Each corner of a studio dolly stands on a vertical wheel leg beside the chassis. This part joins leg to chassis.

- Chassis: stainless box beam, 60 mm deep, with a flat outer face.
- Leg axis: vertical, 35 mm out from that face.
- Leg: a 40 mm body with a shoulder that bears on the part's underside, level with the beam's underside. Above it a 29.8 mm spigot rises 59 mm. A 40 mm disc, screwed to the spigot's top, keeps the leg from dropping out when the dolly is lifted.
- Push post: at the two rear corners, an upright 22 mm tube is welded to the part's top, its axis 35 mm behind the leg's.
- Load: 2.1 kN upward through the shoulder, at the worst corner with the crane out of balance.
- Quantity: 160 a year.

With the load 35 mm out from the beam, the joint sees 2,100 × 0.035 = 74 N m. A solid block as deep as the beam takes this as a couple of about 1.2 kN between its upper and lower welds.

The block is 304 stainless flat bar, sawn to 70 × 100 × 60 mm and bored 30 mm through. The 70 mm width puts the bore in the middle, with 20 mm of metal on either side. The 100 mm length gives long welds along the beam. At the rear it also carries the push post, with 4 mm between post and retaining disc and 4 mm from post to the block's end. The leg's shoulder bears on a ring of about 490 mm², at only 4 MPa. At 60 mm deep, the block stands 1 mm above the spigot, so the retaining disc clamps down on the block and pulls the shoulder tight.

The part in FreeCAD (millimetres):

```python
"""Wheel head."""

import FreeCAD as App
import Part
from FreeCAD import Vector

WHEEL_X = 240
KINGPIN_SPIGOT = 30
BEAM_W = 100
BEAM_H = 60
BEAM_X = 155
BEAM_OUT = BEAM_X + BEAM_W / 2
WHEEL_HEAD = (2 * (WHEEL_X - BEAM_OUT), 100, BEAM_H)

head = Part.makeBox(*WHEEL_HEAD, Vector(-WHEEL_HEAD[0] / 2, -WHEEL_HEAD[1] / 2, 0))
head = head.cut(Part.makeCylinder(KINGPIN_SPIGOT / 2, BEAM_H))

result = head
Part.show(result)
```
